Two pivots in the plastic handle of a drive tray need a permanent pin each, so 400,000 are used a year. Measured from the handle's mid-height, its two polycarbonate cheeks run from 6.3 to 8.5 mm above and below, with 2.95 holes countersunk to 3.4 at the outer faces. Between them turns a lug 12.2 high or a latch 12 high, with a bore of 3.0. The pin carries 74 N in use, and more when someone levers the open handle against its stop. Neighbouring trays pass close by, so nothing may stand above the cheeks. The cheeks must not be left under strain.

A rivet held only by its ends leaves the cheeks unstressed, which a sprung pin in the same holes would not. It is 2.8 mm soft 304 stainless wire, cold headed, and 17 long so that both ends finish flush. This gives 0.2 of play in the turning part.

Each end is hollow for 3 mm with a 0.6 wall. One end is headed to 3.4 beforehand; the other is flared into its countersink after fitting. The thin wall flares with little force on the plastic.

The middle 11 mm is solid against bending. The hollows just pass the shear planes, where 4.1 mm² of ring remains: 37 / 4.1 = 9 MPa in use. Levering against the open stop is the hard case, and needs a test.

The part in CadQuery (millimetres):

```python
"""Rivet."""

import cadquery as cq

HEIGHT = 17
TOP = HEIGHT / 2
RIVET_D, RIVET_WALL, FLARE_D, FLARE_L = 2.8, 0.6, 3.4, 0.5
RIVET_HOLLOW = 3


def rivet_end(flare):
    """Radius and height along one end of a rivet, from the axis outward."""
    outer, inner = RIVET_D / 2, RIVET_D / 2 - RIVET_WALL
    return [(0, TOP - RIVET_HOLLOW), (inner, TOP - RIVET_HOLLOW + 0.3), (inner, TOP - FLARE_L), (inner + flare, TOP),
            (outer + flare, TOP), (outer, TOP - FLARE_L)]


end = rivet_end((FLARE_D - RIVET_D) / 2)

result = (
    cq.Workplane("XZ")
    .polyline(end + [(r, -z) for r, z in reversed(end)])
    .close()
    .revolve(360, (0, 0), (0, 1))
)
```
